A gripper's three finger holders pivot on the plate that closes the bottom of its housing. Design that plate; 100 are needed a year. The datum is its top face, on the centre axis.
- The housing locates it in a 72.4 mm bore, interrupted by three 66° windows centred on the fingers. Three feet with M3 threads bear on the top face at radius 31.5, midway between fingers.
- Pivot axes: three, tangential, at radius 33 and 2 mm below the datum. Pins are 3 × 20 mm, fixed in the holders and turning in this plate. They must go in last, from one side, and come out again. The housing is notched to let them past on the right of each finger, seen from outside.
- Each holder has a 10 mm wide tongue on the pin. Its 21 mm body swings outside the axis and leaves 3.8 mm radius free round it.
- Pivot load: about 120 N, outward and 32° down.
- Room: 2.8 mm above the datum in the middle, 6 mm below it.
- Runs dry, without grease.

The load pulls this plate off its feet and drags its forks outward, so I sinter it flat in PA12: the forks are then loaded mostly along the layers.

It is 5 mm thick. A 72 mm pilot centres it with 0.2 mm of play a side, and three arms fill the windows and fix its angle. Countersunk M3 screws hold it from below.

Each pivot is a pair of eyes of 3.5 mm radius, inside the 3.8 mm left free, with a 10.6 mm gap for the tongue. The pin reaches 4.7 mm into each eye: 120 / (2 × 4.7 × 3) = 4.3 MPa, moderate for nylon running dry on steel. Holes are drilled and reamed to finish at 3.08 mm.

A groove on one side leads the pin in. The far hole ends in a wall with a 1.6 mm drift hole, which stops the pin and lets it be knocked out. Pockets below leave a 1.6 mm skin between six ribs, to save mass.

The part in CadQuery (millimetres):

```python
"""Floor. Upright, with z along the centre axis; its top face, the brief's datum, lies at z = -124."""

import math
import cadquery as cq

FINGER_ANGLES = (-90, 30, 150)
PILLAR_ANGLE = 60  # from a finger to the next pillar
LEAD = 0.4  # lead-in chamfers
SIDE_PLAY = 0.3  # beside each hinge tongue
SEAT_PLAY = 0.2  # a side, at pilots and keys
SCREW_PLAY = 0.5  # clearance holes over their screws
TOP_R = 52
BOTTOM_Z = -129
WINDOW_ANGLE = 66
FLOOR_Z, FLOOR_R, FLOOR_BORE_R = -124, 37.5, 36.2
FLOOR_SKIN, FLOOR_RIB, FLOOR_POCKET_R = 1.6, 2, 20
FOOT_R = 31.5
FLOOR_SCREW = 3
FLOOR_HEAD_D = 6.72
PIVOT = (33, -126)
PIN_L = 20
PIN_RUN = 3.08
DRIFT_HOLE = 1.6
DRILL_POINT = 118
PIN_WAY = 3.6  # the groove along which a pin comes to its hole
PIVOT_W, PIVOT_EYE_R, FORK_EYE_R, FORK_RAMP = 10, 3.2, 3.5, 8
HOLDER_W = 21


def polar(radius, angle):
    return radius * math.cos(math.radians(angle)), radius * math.sin(math.radians(angle))


PILLAR_ANGLES = [angle + PILLAR_ANGLE for angle in FINGER_ANGLES]
FORK_W = HOLDER_W + 2 * SIDE_PLAY
FOOT_HOLES = [polar(FOOT_R, angle) for angle in PILLAR_ANGLES]


def turned(body, angle):
    """A body, turned about the centre axis."""
    return body.rotate((0, 0, 0), (0, 0, 1), angle)


def at_pivot(body, angle):
    """A body drawn about the origin, brought to the pivot of a finger."""
    return turned(body.translate((PIVOT[0], 0, PIVOT[1])), angle)


def fork_bore(mouth, end, out, stock):
    """The running hole of a pin along y: it ends in the drill's point, and a drift hole goes on out. stock: what the powder leaves for drill and reamer."""
    r, drift, way = (PIN_RUN - stock) / 2, DRIFT_HOLE / 2, math.copysign(1, end - mouth)
    point = end + way * (r - drift) / math.tan(math.radians(DRILL_POINT / 2))
    lead = PIN_RUN / 2 + SEAT_PLAY - r
    return (
        cq.Workplane("XY")
        .polyline([(0, mouth), (r + lead, mouth), (r, mouth + way * lead), (r, end), (drift, point), (drift, out), (0, out)])
        .close()
        .revolve(360, (0, 0), (0, 1))
    )


def braced_eye(radius, ramp, high, width):
    """An eye along y, with a ramp that braces it toward the axis on a plate that lies between its centre and a height."""
    touch = math.degrees(math.atan2(high, -ramp) - math.acos(radius / math.hypot(ramp, high)))
    return (
        cq.Workplane("XZ")
        .moveTo(-ramp, 0)
        .lineTo(-ramp, high)
        .lineTo(*polar(radius, touch))
        .threePointArc((0, -radius), (-radius, 0))
        .close()
        .extrude(width / 2, both=True)
    )


stock = 0.0

thick = FLOOR_Z - BOTTOM_Z
base = cq.Workplane("XY", origin=(0, 0, BOTTOM_Z))

# A pilot for the pillars, and three arms that fill the windows and clock it
apex = SEAT_PLAY / math.sin(math.radians(WINDOW_ANGLE / 2))
arm_x, arm_y = polar(TOP_R, WINDOW_ANGLE / 2)
arm = (
    base.polyline([(apex, 0), (apex + arm_x, -arm_y), (apex + arm_x, arm_y)])
    .close()
    .extrude(thick)
    .intersect(base.circle(FLOOR_R).extrude(thick))
)
floor = base.circle(FLOOR_BORE_R - SEAT_PLAY).extrude(thick)
for angle in FINGER_ANGLES:
    floor = floor.union(turned(arm, angle))
floor = floor.faces(">Z").edges().chamfer(LEAD)

# Forks for the holders; each pin goes in along a groove from the right, against the end of its hole
fork_slot = cq.Workplane("XY").box(FLOOR_R, FORK_W, 2 * thick, centered=(False, True, True))
eye = braced_eye(FORK_EYE_R, FORK_RAMP, FLOOR_Z - PIVOT[1], FORK_W)
tongue_slot = cq.Workplane("XY").box(2 * (PIVOT_EYE_R + 2 * SIDE_PLAY), PIVOT_W + 2 * SIDE_PLAY, 2 * thick)
bore = fork_bore(FORK_W / 2, -PIN_L / 2, -FLOOR_R, stock)
groove = (
    cq.Workplane("XZ", origin=(0, FORK_W / 2, 0))
    .moveTo(-PIN_WAY / 2, thick)
    .lineTo(-PIN_WAY / 2, 0)
    .threePointArc((0, -PIN_WAY / 2), (PIN_WAY / 2, 0))
    .lineTo(PIN_WAY / 2, thick)
    .close()
    .extrude(-FLOOR_R / 2)
)
for angle in FINGER_ANGLES:
    floor = (
        floor.cut(at_pivot(fork_slot, angle))
        .union(at_pivot(eye, angle))
        .cut(at_pivot(tongue_slot, angle))
        .cut(at_pivot(bore, angle))
        .cut(at_pivot(groove, angle))
    )

# Pockets between six ribs
corner_x, corner_y = polar(FLOOR_POCKET_R, 30 - math.degrees(math.asin(FLOOR_RIB / 2 / FLOOR_POCKET_R)))
pocket = (
    base.moveTo(FLOOR_RIB / 2 / math.sin(math.radians(30)), 0)
    .lineTo(corner_x, -corner_y)
    .threePointArc((FLOOR_POCKET_R, 0), (corner_x, corner_y))
    .close()
    .extrude(thick - FLOOR_SKIN)
    .edges("|Z")
    .fillet(FLOOR_SKIN)
)
for i in range(6):
    floor = floor.cut(turned(pocket, 60 * i))

# Screw holes, sunk from below, where y runs the other way
underside = cq.Workplane(cq.Plane(origin=(0, 0, BOTTOM_Z), xDir=(1, 0, 0), normal=(0, 0, -1)))
floor = (
    floor.copyWorkplane(underside)
    .pushPoints([(x, -y) for x, y in FOOT_HOLES])
    .cskHole(FLOOR_SCREW + SCREW_PLAY, FLOOR_HEAD_D, 90)
)

result = floor
```
